A 70 kg underwater vehicle is lifted from the sea by one davit hook. Design the hoop that the hook catches.

Heights are above the vehicle's floor:

- It stands on two fore-and-aft aluminium tubes, 25.4 mm across, 100 mm each side of the centreline, with their axes at 335 mm.
- It straddles a pod 178 mm across, centred at 408 mm.
- The body is lowered over it through a slot 220 mm wide.
- A welded cross brace runs between its legs from 486 mm at the sides. The brace's top is at 524 mm in the middle. The hook, up to 25 mm thick, goes between brace and hoop.
- Plate stays tie the legs forward to the tubes, and meet the legs from 452 to 488 mm.
- The hook pulls with 1,400 N, snatch included, 15° aft of the hoop's plane.
- Wet with seawater and knocked by the hook; 12 a year.

The hook must find the middle by itself, so the top rises from both sides to a peak. One 12.7 mm rod in 6061 makes the whole hoop. It is bent soft, with three bends of 28 mm radius, then solution treated, quenched and aged to T6, as ageing alone would leave it soft.

The legs stand on the tubes' centres. They clear the pod by about 5 mm and the slot's sides by 3.6 mm. They pass right through the tubes and stand 3 mm out below, to be welded on both sides. At the peak there are 33 mm between hoop and brace for the 25 mm hook.

The 15° pull matters most. It puts 362 N across the hoop, or 181 N on each leg. Above the stays the lever is 72 mm, so the bending stress is 181 × 72 / 201 = 65 MPa. With the bending in the hoop's own plane, I estimate up to 90 MPa at the knees. Welded 6061 yields at about 105, so the margin is thin and each design change needs a proof lift. So does each hoop once it is welded in, before its first use: 1,400 N, 15° aft, with no lasting bend and no crack at the welds.

CAD program (OpenSCAD, mm):

```openscad
// Bail.

$fn = 96;

rail_d = 25.4;
rail_x = 100;
rail_z = 335;
bail_d = 12.7;
bail_knee = 508;
bail_apex = 568;
bail_bend = 28;
bend_steps = 24;

// A whole outline from its right half, which is listed from the bottom up.
function mirrored(half) = concat(
    half,
    [for (i = [len(half) - 1 : -1 : 0]) if (half[i][0] != 0) [-half[i][0], half[i][1]]]
);

// Angle of the outer side of the run from p to q, for a path that turns left.
function outer_side(p, q) = atan2(p[0] - q[0], q[1] - p[1]);

// Stations [x, z, outer side] along the bend of radius r at corner p.
function bend(p, a0, a1, r) =
    let (
        mid = (a0 + a1) / 2,
        reach = r / cos((a1 - a0) / 2),
        centre = p - reach * [cos(mid), sin(mid)]
    )
    [for (k = [0 : bend_steps])
        let (a = a0 + (a1 - a0) * k / bend_steps)
        [centre[0] + r * cos(a), centre[1] + r * sin(a), a]];

// Round stock bent through points in the XZ plane.
module wire_piece(points, d, r) {
    last = len(points) - 1;
    sides = [for (i = [0 : last - 1]) outer_side(points[i], points[i + 1])];
    stations = concat(
        [[points[0][0], points[0][1], sides[0]]],
        [for (i = [1 : last - 1]) each bend(points[i], sides[i - 1], sides[i], r)],
        [[points[last][0], points[last][1], sides[last - 1]]]
    );
    n = $fn;
    rings = len(stations);

    polyhedron(
        points = [
            for (s = stations, j = [0 : n - 1])
                let (t = 360 * j / n, u = d / 2 * cos(t))
                [s[0] + u * cos(s[2]), d / 2 * sin(t), s[1] + u * sin(s[2])]
        ],
        faces = concat(
            [[for (j = [0 : n - 1]) j]],
            [for (i = [0 : rings - 2], j = [0 : n - 1])
                let (k = (j + 1) % n)
                [i * n + j, (i + 1) * n + j, (i + 1) * n + k, i * n + k]],
            [[for (j = [n - 1 : -1 : 0]) (rings - 1) * n + j]]
        ),
        convexity = 4
    );
}

bail_path = mirrored([[rail_x, rail_z - rail_d / 2 - 3], [rail_x, bail_knee], [0, bail_apex]]);

wire_piece(bail_path, bail_d, bail_bend);
```
